A lift column 1,435 mm tall is open along its front, and a slide inside carries the robot's arm out through that opening. Your part covers the middle of it. Measure x from the column's centre towards the arm.

The opening is 72 mm wide and the column's front is at x = 58. The slide's two walls pass through it; their inner faces are 49 mm apart, and they run the whole height, so nothing may touch them. Behind the cover there is free room back to x = 10.

Below, a 5 mm pin stands 6 mm up from the column's foot at x = 51. Above, the column's cap has a countersunk M6 hole at x = 51. For service the cover must come out forwards with column and cap in place. A finger may push on it with 20 N. It is wiped with ethanol; 60 a year.

The part is held only at its ends, nearly 1.44 m apart, so stiffness decides the section. A flat strip 46 x 3 mm would bend some 170 mm under 20 N. I add a 12 mm round rib along its back, and the same push then moves it about 6.5 mm, with plenty of room behind.

The rib's 5 mm core is also the tapping size for M6, so the cap's screw goes straight into its upper end. The lower end gets a 5.2 mm hole, 10 mm deep, for the pin.

Extrusion gives strip, rib and core in one section; the piece is then sawn, drilled, tapped and powder coated. The width of 46 mm leaves 1.5 mm to each moving wall.

I cut it 0.5 mm short at the foot, so that it hangs from the cap's screw. With the arm and the screw off, its top tilts forward from under the cap, and the cover lifts off the pin.

The part in CadQuery (millimetres):

```python
"""Slot cover."""

import cadquery as cq

COLUMN_W = 116
COLUMN_H = 1435
STRIP_W = 46
DOWEL = (5, 16)
CORE = {3: 2.5, 4: 3.3, 5: 4.2, 6: 5, 8: 6.8}

STRIP_PORT = (COLUMN_W / 2 - 7, 0)
STRIP_GAP = 0.5  # the slot cover hangs from the cap, clear of the foot, where a pin only locates it, so that it tilts out without lifting the column

height = COLUMN_H - STRIP_GAP

strip = (
    cq.Workplane("XY", origin=(COLUMN_W / 2 - 1.5, 0, STRIP_GAP))
    .box(3, STRIP_W, height, centered=(True, True, False))
    .edges("|Z")
    .fillet(0.5)
)
boss = cq.Workplane("XY", origin=(*STRIP_PORT, STRIP_GAP)).circle(6).extrude(height)

# Bore through the boss, opened at the top for the M6 thread
part = (
    strip.union(boss)
    .faces(">Z")
    .workplane(origin=(*STRIP_PORT, COLUMN_H))
    .cboreHole(CORE[6], 6, 28)
)

# Dowel hole at the foot; its depth reaches to the drill's point
r = (DOWEL[0] + 0.2) / 2
dowel_hole = (
    cq.Workplane("XZ", origin=(*STRIP_PORT, STRIP_GAP))
    .polyline([(0, 0), (r, 0), (r, 10 - 0.6 * r), (0, 10)])
    .close()
    .revolve(360, (0, 0), (0, 1))
)

result = part.cut(dowel_hole)
```
